- Closes one side of a welding robot's forearm over a belt drive. Two go on each arm, one per side, so 600 a year.
- Datum: wrist axis and the flat cover seat; x runs rearward.
- The seat's edge is about 43 mm either side of the centre line at x 0, 53 at x 50, 62 at x 170 and 42 at x 292. A step closes it at x 298.
- Screws: seven M4 into the seat, at x −31 on the centre line, and at x 46, 163 and 268, offset ±43, ±48 and ±40.
- Inside: 31 mm belt pulleys at x 0 and at x 130 on one side of the arm, x 230 on the other. The second sits on a 14 mm motor shaft standing 20 mm out, over a plate 62 × 88 mm, 8 high. At x 0 the pulley stands 12.5 mm out, over a bearing holder's flange 3 mm high: 49 mm across, or 57 on the x 130 side, where it is cut flat at x −24.5.
- Spatter, dust and knocks. It carries no working load but should be light.

The two sides differ mainly in where the motor shaft stands. The screw pattern is symmetrical about the centre line, so one cover with room at both x 130 and x 230 serves both sides and needs a single pattern.

A356 in sand suits a curved shell at 600 a year. It is light, and unlike thin plastic it stands up to spatter. The wall is 3.5 mm. The outside carries on the forearm's curve and stands 30 mm off the seat at its highest, which leaves just over 2 mm above the shaft at x 230.

The casting is open on the seat side, so the hollow needs no separate core. Its rim has 2.5 mm of stock and is faced flat. Solid lugs join the outer wall at the seven screws. Counterbores 8 mm wide go down through them and leave 5 mm under each head, so no head stands out to collect spatter. Toward the belt each lug reaches at least 7.5 mm from its screw's axis, over its whole height. This leaves 3.5 mm beside the counterbore there, and 2.2 mm or more at the lug's other sides. Lugs 2 mm shorter would leave only 1.5 mm toward the belt, which the usual shift of a sand mould can open to dust. The lugs clear the cut-off corners of the motor plates by over 2 mm. The front lug would meet the bearing holder's flange, and even the shorter one would stand only 1 mm from it, which the same shift can close. So its foot is milled back to 5 mm from the axis, 4 mm high, when the rim is faced. That clears the flange by 1.5 mm beside it and 1 mm above, and the 1.4 mm left at the counterbore's corner lies between machined faces, which a mould's shift does not move. The rear edge stops 0.6 mm short of the step.

CAD program (CadQuery, mm):

```python
"""Fork cover. x runs rearward from the wrist axis, y outward from the forearm's middle, so that the seat lies at y = 47, and z across the centre line."""

import math
import cadquery as cq

FOREARM_LENGTH = 650
DRAFT = 1.2
STOCK = 2.5
CLEARANCE = {4: 4.5}
COUNTERBORE = {4: 8}


def section(x, half_width, half_height, n):
    """A rounded section across x: n is 2 for an ellipse and 5 for nearly square. Both halves lean in from z = 0 by the draft."""
    lean, edges = min(math.tan(math.radians(DRAFT)) * half_height, 0.5 * half_width), []
    turns = [k * math.pi / 400 for k in range(401)]
    rise = [abs(math.sin(t)) ** (2 / n) if 0 < k < 400 else 0 for k, t in enumerate(turns)]
    for high in (half_height, -half_height):
        fine = [cq.Vector(x, (half_width - lean * r) * math.copysign(abs(math.cos(t)) ** (2 / n), math.cos(t)), high * r) for t, r in zip(turns, rise)]
        run = [0]
        for a, b in zip(fine, fine[1:]):
            run.append(run[-1] + (b - a).Length)
        marks = [(sum(r <= s for r in run) - 1, s) for s in (run[-1] * k / 12 for k in range(1, 12))]
        points = [fine[0], *(fine[i] + (fine[i + 1] - fine[i]) * ((s - run[i]) / (run[i + 1] - run[i])) for i, s in marks), fine[-1]]
        ends = [cq.Vector(0, -lean, sign * high).normalized() * (run[-1] / 12) for sign in (1, -1)]
        edges.append(cq.Edge.makeSpline(points, tangents=ends, parameters=list(range(13)), scale=False))
    return cq.Wire.assembleEdges(edges)


def flowing(rows, count=30):
    """A smooth solid through rows of (x, half width, half height, n), lofted at even steps."""
    spans = [math.hypot(b[0] - a[0], max(abs(b[1] - a[1]), abs(b[2] - a[2]))) for a, b in zip(rows, rows[1:])]
    rates = [[(v - u) / h for u, v in zip(a, b)] for a, b, h in zip(rows, rows[1:], spans)]
    slopes = [rates[0], *([2 * p * q / (p + q) if p * q > 0 else 0 for p, q in zip(a, b)] for a, b in zip(rates, rates[1:])), rates[-1]]
    sections = []
    for i in range(count):
        s, k = i * sum(spans) / (count - 1), 0
        while k < len(spans) - 1 and s > spans[k]:
            s, k = s - spans[k], k + 1
        t, h = s / spans[k], spans[k]
        sections.append(section(*((1 + 2 * t) * (1 - t) ** 2 * a + t * (1 - t) ** 2 * h * p + t * t * (3 - 2 * t) * b + t * t * (t - 1) * h * q for a, b, p, q in zip(rows[k], rows[k + 1], slopes[k], slopes[k + 1]))))
    return cq.Workplane(obj=cq.Solid.makeLoft(sections))


SEAM_X = -308
FORK_END = FOREARM_LENGTH + SEAM_X - 1
FORK_SIDE = 47
FORK_COVER_END = 298
FORK_COVER_WALL = 3.5
FORK_ROWS = [(-42, 52, 5, 4.5), (-39, 57, 16, 4.5), (-30, 62, 30, 4.5), (-15, 65, 40, 4.5), (0, 67, 45, 4.5), (50, 72, 55, 4.5), (110, 76, 62, 4.4), (170, 77, 64, 4.2),
             (220, 75, 63, 3.9), (262, 68, 59, 3.3), (292, 61, 56, 2.5), (316, 58, 57, 2.05), (FORK_END + 4, 60, 60, 2)]
FORK_COVER_SPOTS = [(-31, 0)] + [(x, side * z) for x, z in ((46, 43), (163, 48), (268, 40)) for side in (-1, 1)]


def fork_rows(wall):
    return [(x + wall * max(0, -x / 42), w - wall, h - wall * min(1, h / 22), n) for x, w, h, n in FORK_ROWS]


def fork_form(wall=0):
    return flowing(fork_rows(wall), 40)


def fork_cover_casting():
    outline = [(-60, FORK_SIDE - STOCK), (FORK_COVER_END - 0.6, FORK_SIDE - STOCK), (FORK_COVER_END - 1.6, 90), (-60, 90)]
    cover = fork_form().intersect(cq.Workplane("XY").polyline(outline).close().extrude(80, both=True))

    outline = [(-60, 30), (FORK_COVER_END - 5, 30), (FORK_COVER_END - 7, 90), (-60, 90)]
    room = fork_form(FORK_COVER_WALL).intersect(cq.Workplane("XY").polyline(outline).close().extrude(80, both=True))
    for x, z in FORK_COVER_SPOTS:
        # 7.9 toward the belt, of which the draft leaves 7.5 at the seat
        if z:
            centre, size = (x, z + math.copysign((22 - 7.9) / 2, z)), (14, 22 + 7.9)
        else:
            centre, size = (x - (20 - 7.9) / 2, 0), (20 + 7.9, 13)
        lug = cq.Sketch().rect(*size).vertices().fillet(5)
        room = room.cut(
            cq.Workplane("XZ", origin=(centre[0], 80, centre[1])).placeSketch(lug).extrude(50, taper=0.6)
        )
    return cover.cut(room)


def make_fork_cover():
    # rim
    rim = cq.Workplane("XZ", origin=(130, FORK_SIDE, 0)).rect(420, 200).extrude(5)
    # foot of the front lug: clears the bearing holder's flange
    foot = cq.Workplane("XZ", origin=(FORK_COVER_SPOTS[0][0] + 8.5, FORK_SIDE + 4, 0)).rect(7, 18).extrude(9)

    # The holes through which a set of screws passes.
    heads = cq.Workplane("XZ", origin=(0, FORK_SIDE + 5, 0)).pushPoints(FORK_COVER_SPOTS)
    counterbores = heads.circle(COUNTERBORE[4] / 2).extrude(-22)
    holes = heads.circle(CLEARANCE[4] / 2).extrude(5)

    return fork_cover_casting().cut(rim).cut(foot).cut(counterbores).cut(holes)


result = make_fork_cover()
```
